- Holds a quadcopter's propeller on its motor and must not work loose in flight.
- The rotor turns anticlockwise seen from above, at up to 8,000 rpm, with 0.14 N m of drag and 8.5 N of lift.
- Stud: M6 x 1, standing 7 mm above the propeller's hub, threaded over all of that length.
- Hub: glass-filled nylon, 14 mm across, 6.03 mm bore. It rests on a 12 mm metal seat below.
- Owners fit and remove it in the field without a spanner; any thin rod should do.
- Needed: 20,000 a year.

Drag holds the propeller back clockwise relative to the stud, so a right-hand thread tightens in flight.

To drive 0.14 N m by friction at the lower seat alone, at a mean radius of 4.5 mm and a coefficient of 0.2, the clamp needs about 156 N. An M6 thread in 6061 aluminium gives that easily, and aluminium keeps the spinning mass low. The nut is round, so it is turned and tapped from bar.

A flange 12 mm across and 1.5 mm thick matches the seat below and spreads the clamp over the nylon. The thread is 8.5 mm deep, so the 7 mm of stud never bottoms before the hub is tight. The drill runs on to 11.5 mm to give the tap room.

A 2 mm cross hole at 10 mm height takes the thin rod and passes 2 mm above the stud's end. The body narrows to a rounded nose, 16 mm high in all, with no corners to catch fingers.

The part in FreeCAD (millimetres):

```python
"""Propeller nut. M6, right-hand for the anticlockwise rotor, so that drag tightens it."""

import math

import FreeCAD as App
import Part
from FreeCAD import Vector

STUD_M = 6
NUT_H, NUT_D, NUT_FLANGE, NUT_THREAD, NUT_DRILL, TOMMY_D, TOMMY_Z = 16, 10.4, (12, 1.5), 8.5, 11.5, 2, 10
NUT_NOSE = ((5.2, 4), (4.2, 10), (2.2, 14.8))  # radius, height
TIP_R = 2

(flange, thick), tap_drill = NUT_FLANGE, STUD_M - 1

# Half section in the XZ plane
points = [NUT_NOSE[0], (NUT_D / 2, thick + 0.8), (flange / 2, thick), (flange / 2, 0), (STUD_M / 2, 0), (STUD_M / 2, NUT_THREAD),
          (tap_drill / 2, NUT_THREAD), (tap_drill / 2, NUT_DRILL), (0, NUT_DRILL + 0.3 * tap_drill), (0, NUT_H), (0.5, NUT_H)]
outline = Part.makePolygon([Vector(r, 0, z) for r, z in points])

low, middle, high = [Vector(r, 0, z) for r, z in NUT_NOSE]
top = Vector(0.5, 0, NUT_H)
chord = high - top
sagitta = TIP_R - math.sqrt(TIP_R**2 - (chord.Length / 2) ** 2)
outward = Vector(-chord.z, 0, chord.x).normalize()
tip = Part.Arc(top, (top + high) * 0.5 + outward * sagitta, high).toShape()
side = Part.Arc(high, middle, low).toShape()

profile = Part.Face(Part.Wire(outline.Edges + [tip, side]))
nut = profile.revolve(Vector(0, 0, 0), Vector(0, 0, 1), 360)

tommy = Part.makeCylinder(TOMMY_D / 2, flange, Vector(0, -flange / 2, TOMMY_Z), Vector(0, 1, 0))
nut = nut.cut(tommy)

result = nut
Part.show(result)
```
